Between the fixed and the turning half of a robot's elbow there is an open gap that milk, steam and a wet cloth must not get through. The fixed barrel is 94 mm across, and its end face, the datum, has a rebate 91 mm in diameter and 2 mm deep round the outside; a flat stainless face from 75 to 93 mm in diameter turns 1.6 mm in front of it, up to 150° each way at 180°/s. The seal works over a coffee counter, must add little drag, and is needed 800 times a year.

Rubbing speed is low, π × 0.09 × 0.5 = 0.14 m/s, so a simple rubber lip on the steel face will do. I choose white food-grade nitrile, which stands milk fat and grease, and mould it as one ring.

The body fills the rebate and ends flush with the 94 mm barrel. Its bore is 91.06 mm, which leaves a thin film for adhesive. From there the lip leans 2 mm inward and forward. Free, its tip reaches 1.9 mm past the end face; the steel stands at 1.6 mm, so it is pressed back 0.3 mm. A leaning lip bends under that, where a straight one would be crushed and drag.

The tip runs at about 89 to 90 mm in diameter, well inside the steel's edge. Nothing is undercut: behind the lip the inside only widens toward the rear, from 88.8 to 91.06 mm, so a two-part mould that parts at the lip's inner edge opens freely.

CAD program (OpenSCAD, mm):

```openscad
// Elbow dust ring.

$fn = 360;

BOND = 0.06;  // round a bonded seat
BAND_T = 1.5;
TURNING_GAP = 2;  // of a seam that turns
DUST_SEAT = 2;  // the rebate of its lip seal
DUST_LIP = 2;  // the lip leans in so far
DUST_TIP = 0.6;
DUST_PRESS = 0.3;  // and presses on the wear ring
WEAR_T = 0.4;

barrel = 94;
collar = barrel - 2 * BAND_T;

// From the tip of the lip to the rear; z = 0 is the nose of the housing.
tip = WEAR_T - TURNING_GAP - DUST_PRESS;
bore = collar + BOND;

rotate_extrude()
    polygon([
        [barrel / 2 - DUST_LIP, tip],
        [barrel / 2 - DUST_LIP - DUST_TIP, tip + DUST_TIP],
        [bore / 2, -DUST_TIP / 2],
        [bore / 2, DUST_SEAT],
        [barrel / 2, DUST_SEAT],
        [barrel / 2, -DUST_TIP / 2]
    ]);
```
